The parallel guides of an analytical balance end in bronze legs 10 mm wide and 0.1 mm thick, and this part presses one leg onto its flat seat so that it starts to bend exactly at the seat's edge. An M3 × 8 button-head screw, with a head 5.7 mm across, passes through part and leg 6 mm from that edge into a thread at least 7 mm deep, and on some seats a bush flange stands 6 mm to one side of the screw's axis. A hard push on the pan's rim pulls a leg with up to 25 N, and any slip would shift the balance's reading. Each balance has eight such places, which makes 24,000 a year.

The clamp has to press right up to the seat's edge, and the screw's head alone reaches only 2.85 mm of the 6 mm. A plate 12 mm long with its hole in the middle brings a straight edge to the bending line, and either end may lie there. Its 10 mm width matches the leg and leaves 1 mm to the bush flange.

It is 2 mm thick, which leaves 8 - 2 - 0.1 = 5.9 mm of screw in the thread. A flat plate would not press at the seat's edge: the pressure spreads from under the head at about 30°, and reaches only 2.85 + 2 × tan 30° = 4.0 mm of the 6 mm. So the plate has a bow of 0.02 mm along its length, struck in the stamping tool. The bow is too slight to see, and a dimple 1 mm across marks the outer face, clear of the screw's head. With the hollow side on the leaf, the ends bear first, and the screw flattens the plate with about 260 N; tightened to 0.5 N·m, an M3 screw gives about 800 N. To hold 25 N by friction at a coefficient of 0.15, the screw needs to press with only 25 / 0.15 = 167 N.

At 24,000 a year the clamp is stamped from 5052-H32 sheet, hole included. Tumbling takes off the burrs, which could otherwise cut into the 0.1 mm leaf.

CAD program (FreeCAD, mm):

```python
"""Leaf clamp."""

import math

import FreeCAD as App
import Part
from FreeCAD import Vector


def outline(corners):
    """A face from corners (u, v, radius)."""
    arcs = []
    for i, (u, v, r) in enumerate(corners):
        corner = Vector(u, v, 0)
        before = (Vector(*corners[i - 1][:2]) - corner).normalize()
        after = (Vector(*corners[(i + 1) % len(corners)][:2]) - corner).normalize()
        half = before.getAngle(after) / 2
        setback = r / math.tan(half)
        middle = corner + (before + after).normalize() * (r / math.sin(half) - r)
        arcs.append((corner + before * setback, middle, corner + after * setback))

    edges = []
    for arc, following in zip(arcs, arcs[1:] + arcs[:1]):
        edges.append(Part.Arc(*arc).toShape())
        edges.append(Part.LineSegment(arc[2], following[0]).toShape())
    return Part.Face(Part.Wire(edges))


def both_sides(corners):
    """The corners of the right half, and their mirror images."""
    return corners + [(-c[0], *c[1:]) for c in reversed(corners)]


LEAF_CLAMP = both_sides([(5, -6, 1), (5, 6, 1)]), [(0, 0, 3.2)], 2
BOW = 0.02  # hollow toward the leaf, so that the ends bear first; the screw flattens it
MARK = 0, 4.5, 1, 0.2  # dimple in the outer face, clear of the screw's head: x, y, d, depth


def stamped(corners, holes, thickness):
    piece = outline(corners).extrude(Vector(0, 0, thickness))
    for x, y, d in holes:
        piece = piece.cut(Part.makeCylinder(d / 2, thickness, Vector(x, y, 0)))
    return piece


def bowed(corners, holes, thickness):
    """A stamped piece with a bow along y: its underside is at z = 0 at the ends, and BOW higher in the middle."""
    end = max(v for _, v, _ in corners)
    # The sheet is drawn twice as long as the piece, where the bow drops four times as far
    under = [Vector(-2 * end, y, z) for y, z in ((-2 * end, -3 * BOW), (0, BOW), (2 * end, -3 * BOW))]
    over = [p + Vector(0, 0, thickness) for p in reversed(under)]
    rim = [Part.Arc(*under), Part.LineSegment(under[2], over[0]), Part.Arc(*over), Part.LineSegment(over[2], under[0])]
    sheet = Part.Face(Part.Wire([edge.toShape() for edge in rim])).extrude(Vector(4 * end, 0, 0))

    blank = stamped(corners, holes, thickness + 2)
    blank.translate(Vector(0, 0, -1))
    return blank.common(sheet)


x, y, d, depth = MARK
result = bowed(*LEAF_CLAMP).cut(Part.makeCylinder(d / 2, 1, Vector(x, y, LEAF_CLAMP[2] - depth)))
Part.show(result)
```
